- Inside a 40.5 kV vacuum interrupter, screens the joint between metal end cap and ceramic tube from the electric field and from metal vapour.
- Datum: the cap's flat inner floor, on which the part rests in the vacuum furnace. A 41.9 mm spigot passes through floor and part and centres them.
- The joint to be screened lies 17 mm above the floor. From there on the ceramic's bore is 102 mm.
- Room: a bellows 58 mm across stands in the middle; a floating shield begins 74 mm above the floor at the nearer end. There a 58 mm getter ring also lies on the part's floor.
- The interrupter must withstand 185 kV impulse. Any sharp edge can start a discharge.
- High vacuum; nothing may give off gas.
- Six in each breaker, so 3600 a year.

A round cup that reaches past the joint does both jobs, provided that its own rim is harmless.

- **Reach:** it stands 32 mm high, so it covers the joint and 15 mm of ceramic beyond it. That still leaves 42 mm to the floating shield.
- **Diameter:** 92 mm, which keeps 5 mm clear of the ceramic all round.
- **Rim:** rolled inward through 180 degrees at a 4 mm outside radius. A roll of only 80 degrees is not enough: the lip still climbs by 10 degrees where it ends, so the sharp outer corner of the cut edge is the highest point of the part and faces the floating shield. Rolled through 180, the rim shows the field only a curve, the cut edge points down into the cup, and the 76 mm opening still clears the bellows by 9 mm all round. Underneath, the roll stays open by 6 mm, so it rinses clean and traps no gas.
- **Hole:** 42 mm, so the spigot centres the shield in the furnace without a jig.
- **Material and process:** 1 mm stainless 304, spun in two stages. It carries no current and hardly any load, so thin sheet is enough. Electropolishing takes off the last burrs and scratches, which could also start a discharge.

The model, in CadQuery:

```python
"""End shield."""

import math
import cadquery as cq


def polar(centre, radius, degrees):
    return (centre[0] + radius * math.cos(math.radians(degrees)), centre[1] + radius * math.sin(math.radians(degrees)))


RIM_CURL = 180  # degrees by which the shield's rim is rolled in, so that its cut edge points down into the cup
CAP_HOLE = 42
END_SHIELD = (CAP_HOLE, 92, 32, 1, 3)

hole, outside, height, wall, radius = END_SHIELD
outer = radius + wall

rim = (outside / 2, height)

# centres of the bends at the floor and at the rim
floor_bend = (rim[0] - outer, outer)
rim_bend = (rim[0] - outer, rim[1] - outer)

result = (
    cq.Workplane("XZ")
    .moveTo(hole / 2, 0)
    .lineTo(floor_bend[0], 0)
    .threePointArc(polar(floor_bend, outer, -45), polar(floor_bend, outer, 0))
    .lineTo(rim[0], rim_bend[1])
    .threePointArc(polar(rim_bend, outer, RIM_CURL / 2), polar(rim_bend, outer, RIM_CURL))
    .lineTo(*polar(rim_bend, radius, RIM_CURL))
    .threePointArc(polar(rim_bend, radius, RIM_CURL / 2), polar(rim_bend, radius, 0))
    .lineTo(rim[0] - wall, floor_bend[1])
    .threePointArc(polar(floor_bend, radius, -45), polar(floor_bend, radius, -90))
    .lineTo(hole / 2, wall)
    .close()
    .revolve(360, (0, 0, 0), (0, 1, 0))
)
```
